A spraying drone carries 16 litres of crop chemical in this vessel, slung between its four legs; 100 are needed a year. The datum is the centre of the vessel's flat top, 264 mm above the ground. It hangs from two bridges by eight M5 screws at ±104 mm sideways and 115 and 145 mm to front and rear. The legs are 18 mm tubes that cross the top's level at (±139.8, ±130) mm and lean outward 11° going down, with 24 mm collars just below that level. Beside each leg the end of a bridge, 14 mm wide, dips 12 mm below the top, with its inner face at ±124 mm sideways. Folded motors come within 267 mm of the centre on the diagonals. An 86 mm filler pipe must point up and back at 45°, clear of a frame that ends 152 mm behind the centre. Below, with y to the rear, it needs an outlet for a 28 mm spigot at the front, at (0, -90) mm, a 22 mm probe port at (48, 30) mm and two M5 fixings for a strainer at the rear, at (±20, 80) mm. Every M5 thread comes in a 16 mm boss. Landings reach 2 g.

A closed vessel of this size at 100 a year suits rotational moulding: the mould is simple, and HDPE resists the chemicals. The wall is 3 mm.

The body is round, about 412 mm across and 188 mm deep, and holds about 19 litres to the brim. Four upright flutes of 34 mm radius let the legs pass, with about 7 mm round their collars. The ends of the bridges are the tightest place, 1.2 mm from the flute's wall. That is too little: a rotational moulding varies by about 1%, or 1.2 mm at 122 mm from the centre, so an end can touch the wall and chafe it. The flutes must grow to 35 mm radius, which leaves 2.2 mm. A spout 112 mm wide carries a 45° face out to the rear for the filler. A shallow groove up the front serves as the sight gauge.

Six radial beads, 5 mm deep, stiffen the flat top that the vessel hangs from. At 2 g the liquid puts about 39 N on each fixing.

HDPE shrinks unevenly, so the mould has no pins. Every opening is cut in a jig afterwards, 0.4 mm over the size of the boss, port, sump or neck that is spin-welded into it.

CAD program (build123d, mm):

```python
"""Tank."""

import functools
import math
from build123d import *

LEG_Y = 130
TAB_SCREW_X = 104
TAB_SCREW_Y = 15
TANK_H = 188
TANK_R = 207
TANK_WALL = 3
TANK_EDGE = 14
TANK_PROFILE = [(150, -TANK_H, 80), (199, -118, 150), (TANK_R, 0, TANK_EDGE)]
FLUTE_X, FLUTE_R, GAUGE_Y, GAUGE_R, FLUTE_BLEND = 156, 34, -222, 30, 6  # flutes for the legs, and the sight groove
BEADS, BEAD_AT, BEAD_L, BEAD_W, BEAD_DEEP, BEAD_SLOPE = 6, 77, 86, 20, 5, 45  # stiffen the top
TANK_INSERT_D = 16
PROBE_AT = (48, 30)
PORT_D = 22
WELD_GAP = 0.4
SUMP_Y = -90
SUMP_SPIGOT = 28
STRAINER_Y = 100
STRAINER_SCREW = (20, -20)
SPOUT_W, SPOUT_FROM, SPOUT_TO, SPOUT_BLEND, SPOUT_NOSE = 112, 141, 224, 30, 12  # carries the filler out behind the frame
FILLER_LEAN, FILLER_SEAT = 45, 52.5  # from upright; up the spout's face
FILLER_WAIST = 86
UP = (Align.CENTER, Align.CENTER, Align.MIN)
SIDES = (1, -1)


def outline(corners, plane=Plane.XY):
    """A flat face through corners (x, y), or (x, y, radius) where one is rounded."""
    points, edges, ends = [Vector(c[0], c[1]) for c in corners], [], []
    for k, corner in enumerate(corners):
        here = points[k]
        back, on = (points[k - 1] - here).normalized(), (points[(k + 1) % len(points)] - here).normalized()
        half = math.radians(back.get_angle(on)) / 2
        radius = corner[2] if len(corner) > 2 else 0
        reach = radius / math.tan(half)
        ends.append((here + back * reach, here + (back + on).normalized() * (radius / math.sin(half) - radius) if radius else None, here + on * reach))
    for (start, middle, end), following in zip(ends, ends[1:] + ends[:1]):
        if middle is not None:
            edges.append(Edge.make_three_point_arc(start, middle, end))
        if (following[0] - end).length > 1e-6:
            edges.append(Edge.make_line(end, following[0]))
    return plane * Face(Wire(edges))


def inset(corners, wall):
    """The rounded corners of a convex outline, one wall further in."""
    points, moved = [Vector(c[0], c[1]) for c in corners], []
    for k, here in enumerate(points):
        back, on = (points[k - 1] - here).normalized(), (points[(k + 1) % len(points)] - here).normalized()
        point = here + (back + on).normalized() * wall / math.sin(math.radians(back.get_angle(on)) / 2)
        moved.append((point.X, point.Y, corners[k][2] - wall))
    return moved


def turned(corners, mode=Mode.ADD):
    """Revolves a half section (r, z) about z."""
    revolve(outline(corners, Plane.XZ), Axis.Z, mode=mode)


def rod(at, way, d, length, mode=Mode.ADD):
    with Locations(Plane(at, z_dir=way)):
        Cylinder(d / 2, length, align=UP, mode=mode)


def hole(at, way, d, depth):
    rod(at, way, d, depth, Mode.SUBTRACT)


def both_sides(corners):
    """An outline from its right half."""
    return corners + [(-x, *rest) for x, *rest in reversed(corners)]


TAB_SCREWS = [(s * TAB_SCREW_X, t * LEG_Y + u * TAB_SCREW_Y) for s in SIDES for t in SIDES for u in SIDES]
STRAINER_SCREWS = [(s * STRAINER_SCREW[0], STRAINER_Y + STRAINER_SCREW[1]) for s in SIDES]
TANK_INSERTS = [Pos(x, y) for x, y in TAB_SCREWS] + [Pos(x, y, -TANK_H) * Rot(180, 0, 0) for x, y in STRAINER_SCREWS]
SPOUT_FACE = Pos(0, SPOUT_TO, SPOUT_NOSE / 2 - TANK_EDGE) * Rot(-FILLER_LEAN, 0, 0) * Pos(0, -FILLER_SEAT)


def spout_body(wall):
    """It is widest where the mould parts."""
    chin = Plane((0, SPOUT_TO, -SPOUT_NOSE / 2 - TANK_EDGE), z_dir=(0, 1, -1))
    with BuildPart() as spout:
        with BuildSketch():
            with Locations((0, (SPOUT_FROM + SPOUT_TO) / 2)):
                RectangleRounded(SPOUT_W - 2 * wall, SPOUT_TO - SPOUT_FROM - 2 * wall, SPOUT_BLEND - wall)
        extrude(amount=TANK_H, both=True)
        for face in (Plane(SPOUT_FACE), chin):
            split(bisect_by=face.offset(-wall), keep=Keep.BOTTOM)
        fillet([edge for face in spout.faces() if abs(face.normal_at().Z) > 0.1 for edge in face.edges()], FLUTE_BLEND - wall)
    return spout.part


@functools.cache
def tank_body(wall):
    """The tank's outside, or with a wall the room in it."""
    with BuildPart() as body:
        turned([(0, wall - TANK_H), *inset(both_sides(TANK_PROFILE), wall)[:len(TANK_PROFILE)], (0, -wall)])
        for x, y, r in [(s * FLUTE_X, t * LEG_Y, FLUTE_R) for s in SIDES for t in SIDES] + [(0, GAUGE_Y, GAUGE_R)]:
            with Locations(Location((x, y, 0), math.degrees(math.atan2(y, x)))):
                Cylinder(r + wall, 2 * TANK_H + 20, mode=Mode.SUBTRACT)
        fillet([e for f in body.faces().filter_by(GeomType.CYLINDER) for e in f.edges()], FLUTE_BLEND - wall)
        with BuildSketch(Plane.XY.offset(-wall)):
            with PolarLocations(BEAD_AT, BEADS, 30):
                SlotCenterToCenter(BEAD_L, BEAD_W + 2 * wall * math.tan(math.radians(45 - BEAD_SLOPE / 2)))
        extrude(amount=-BEAD_DEEP, taper=BEAD_SLOPE, mode=Mode.SUBTRACT)
        top = body.faces().filter_by(GeomType.PLANE).sort_by(Axis.Z)[-1]
        fillet([e for rim in top.inner_wires() if len(rim.edges()) > 2 for e in rim.edges()], FLUTE_BLEND - wall)
        add(spout_body(wall))
        fillet(body.edges(Select.NEW), TANK_WALL + wall)
    return body.part


with BuildPart() as tank:
    add(tank_body(0))
    add(tank_body(TANK_WALL), mode=Mode.SUBTRACT)
    for at, d in ((PROBE_AT, PORT_D), ((0, SUMP_Y), SUMP_SPIGOT)):
        hole((*at, -TANK_H - 1), (0, 0, 1), d + WELD_GAP, TANK_WALL + 2)
    for places, d in (([SPOUT_FACE], FILLER_WAIST), (TANK_INSERTS, TANK_INSERT_D)):
        with Locations(*places):
            Cylinder((d + WELD_GAP) / 2, 2 * TANK_WALL + 1, mode=Mode.SUBTRACT)

result = tank.part
```
